A breaker's two poles must switch as one, and by one hand. This bar joins their levers and is what the hand takes hold of. Distances are from the levers' common axis.
- Two levers, 17.8 mm apart, each 3.6 mm thick and 9 mm wide, ending 14.2 mm from the axis.
- One knurled pin, 1.5 mm thick and 32 mm long, passes through both at 12.4 mm.
- The levers swing 38° up and down from straight ahead. The breaker's front is 6 mm ahead of the axis and the shut lid 26.5 mm.
- The two poles are 35.6 mm wide together, with other devices close on both sides.
- The hand pushes with up to 30 N.
- The levers must not rattle in it or turn apart.
- Production is 20,000 a year.

The bar has to tie two levers closely and still clear the breaker's front at both ends of the throw. It is injection-moulded in glass-filled nylon, which is stiff and insulates the hand.

- Two pockets, 3.8 × 9.4 mm, take the levers with 0.1 mm of play above and below, so the poles move together.
- The bar is 6.4 mm wide, which leaves 1.3 mm walls beside the pockets, and starts 10.6 mm from the axis. At 38° its inner corner is 10.6 × cos 38° - 3.2 × sin 38° = 6.4 mm ahead of the axis, 0.4 mm clear of the front.
- It is 34 mm long and so stays inside the 35.6 mm of the two poles. The 32 mm pin ends 1 mm below each end.
- The pin's hole is 1.49 mm and grips the knurl. Two slides core it, one from each end.
- The middle is hollowed between the pockets to keep the walls even.

The part in FreeCAD (millimetres):

```python
"""Tie bar."""

import math

import FreeCAD as App
import Part
from FreeCAD import Vector

DRAFT = 0.5
MODULE = 17.8
HALF = MODULE / 2
DRUM_W = 9
LEVER_T = 3.6
LEVER_L = 14.2
TIE_L = 34
TIE_PIN_AT = LEVER_L - LEVER_T / 2
TIE_PIN_HOLE = 1.49


def outline(x0, y0, x1, y1, z, r=0):
    """A rectangular wire at height z, with corners of radius r."""
    if not r:
        return Part.makePolygon([
            Vector(x0, y0, z), Vector(x1, y0, z), Vector(x1, y1, z), Vector(x0, y1, z), Vector(x0, y0, z),
        ])
    up = Vector(0, 0, 1)
    return Part.Wire([
        Part.makeLine(Vector(x0 + r, y0, z), Vector(x1 - r, y0, z)),
        Part.makeCircle(r, Vector(x1 - r, y0 + r, z), up, 270, 360),
        Part.makeLine(Vector(x1, y0 + r, z), Vector(x1, y1 - r, z)),
        Part.makeCircle(r, Vector(x1 - r, y1 - r, z), up, 0, 90),
        Part.makeLine(Vector(x1 - r, y1, z), Vector(x0 + r, y1, z)),
        Part.makeCircle(r, Vector(x0 + r, y1 - r, z), up, 90, 180),
        Part.makeLine(Vector(x0, y1 - r, z), Vector(x0, y0 + r, z)),
        Part.makeCircle(r, Vector(x0 + r, y0 + r, z), up, 180, 270),
    ])


def pad(x0, y0, x1, y1, z0, z1, r=0, draft=DRAFT):
    """A rectangular rib or pocket that narrows from z0 to z1."""
    d = (z1 - z0) * math.tan(math.radians(draft))
    bottom = outline(x0, y0, x1, y1, z0, r)
    top = outline(x0 + d, y0 + d, x1 - d, y1 - d, z1, r - d if r else 0)
    return Part.makeLoft([bottom, top], True, True)


def slab(w, h, z0, z1, **more):
    return pad(-w / 2, -h / 2, w / 2, h / 2, z0, z1, **more)


bar = slab(LEVER_T + 2.8, TIE_L, LEVER_L - 3.6, LEVER_L + 1.2, r=0.8)
bar = bar.fuse(slab(LEVER_T + 2.6, TIE_L - 6, LEVER_L + 1.2, LEVER_L + 2, r=1, draft=20))
for y in (-HALF, HALF):
    bar = bar.cut(pad(-LEVER_T / 2 - 0.1, y - DRUM_W / 2 - 0.2, LEVER_T / 2 + 0.1, y + DRUM_W / 2 + 0.2, LEVER_L - 3.6, LEVER_L + 0.1))
bar = bar.cut(slab(LEVER_T, 6, LEVER_L - 3.6, LEVER_L))  # coring
bar = bar.cut(Part.makeCylinder(TIE_PIN_HOLE / 2, 2 * TIE_L, Vector(0, -TIE_L, TIE_PIN_AT), Vector(0, 1, 0)))

result = bar.removeSplitter()
Part.show(result)
```
